- Rotating iron of a two-pole 230 V universal motor for a handheld sander: 21,000 rpm, 0.38 N m.
- Datum: the motor axis and the core's front face.
- Stator: 38 mm bore, from 0 to 58 mm. The running gap should be 0.5 mm.
- Winding: 12 slots, each with 64 enamelled wires of 0.53 mm, laid in from outside by a flyer. Copper may fill half a slot at most.
- Each slot is closed by a fibre strip, 3.2 x 0.5 mm and 58 mm long, which must hold the wires in against spin.
- Insulation is moulded between the shaft and the core's bore, 12.5 mm across. The core must not turn on it.
- The iron's magnetism alternates at 350 Hz; cooling air passes over it.
- Yearly need: 4,000 cores.

Magnetism that alternates at 350 Hz would drive eddy currents through solid iron and heat it. The core is therefore a stack of 0.5 mm sheets of M400-50A, 116 of them, stamped to one outline and interlocked. A coat of epoxy keeps the wire off the sheet edges.

It is 37 mm across and 58 mm long, which leaves the 0.5 mm gap and matches the stator's length.

Sixty-four wires hold 64 x 0.22 = 14 mm² of copper, and each slot has about 28 mm², so it is half full. The slots widen outward so that the teeth between them stay 2.6 mm wide, and no part of a tooth saturates much before the rest. About 5 mm of iron remains between slots and bore.

Each mouth is 1.8 mm wide, enough for the wire but too narrow for the 3.2 mm strip, which sits in a groove behind it. The groove needs room for the epoxy too: a coat of 0.3 mm on each side would narrow a 3.2 mm groove to 2.6 mm, and the strip wouldn't go in. The groove is therefore 3.9 mm wide, which leaves the strip 0.1 mm of play.

Two round notches in the bore let the moulded insulation key the core. They lie behind teeth, where the iron is deepest.

The part in FreeCAD (millimetres):

```python
"""Armature core."""

import FreeCAD as App
import Part
from FreeCAD import Vector

STACK = 58
ROTOR_D = 37
SLOTS = 12
SLOT_FLOOR, SLOT_TOP, WEDGE_W, WEDGE_T = 11.3, 17.15, 3.2, 0.5
GROOVE_W = WEDGE_W + 2 * 0.3 + 0.1  # the strip, a coat of epoxy on each side, and play
SLEEVE_D = 12.5


def polar_copies(shape, count, start_angle=0):
    """Copies of a shape, evenly spaced about the Z axis."""
    return [shape.rotated(Vector(0, 0, 0), Vector(0, 0, 1), start_angle + 360 / count * i) for i in range(count)]


def core_bore():
    """The bore of the armature core, with two notches that key it to the insulation."""
    bore = Part.makeCylinder(SLEEVE_D / 2, STACK)
    bore.rotate(Vector(0, 0, 0), Vector(0, 0, 1), 180 / SLOTS)
    notch = Part.makeCylinder(1, STACK, Vector(-(SLEEVE_D / 2 - 0.4), 0, 0))
    return bore.fuse(polar_copies(notch, 2, start_angle=180 / SLOTS)).removeSplitter()


def armature_slots():
    # centres of the corner arcs, offset by their radius
    centres = [
        Vector(SLOT_FLOOR + 0.8, -1.08, 0),
        Vector(SLOT_TOP - 0.8, -2.2, 0),
        Vector(SLOT_TOP - 0.8, 2.2, 0),
        Vector(SLOT_FLOOR + 0.8, 1.08, 0),
    ]
    profile = Part.Face(Part.makePolygon(centres + centres[:1])).makeOffset2D(0.8)
    return polar_copies(profile.extrude(Vector(0, 0, STACK)), SLOTS)


groove = Part.makeBox(WEDGE_T, GROOVE_W, STACK, Vector(SLOT_TOP, -GROOVE_W / 2, 0))
mouth = Part.makeBox(4, 1.8, STACK, Vector(ROTOR_D / 2 - 2, -0.9, 0))

core = Part.makeCylinder(ROTOR_D / 2, STACK)
core = core.cut(core_bore())
core = core.cut(armature_slots())
core = core.cut(polar_copies(groove, SLOTS))
core = core.cut(polar_copies(mouth, SLOTS))

result = core.removeSplitter()
Part.show(result)
```
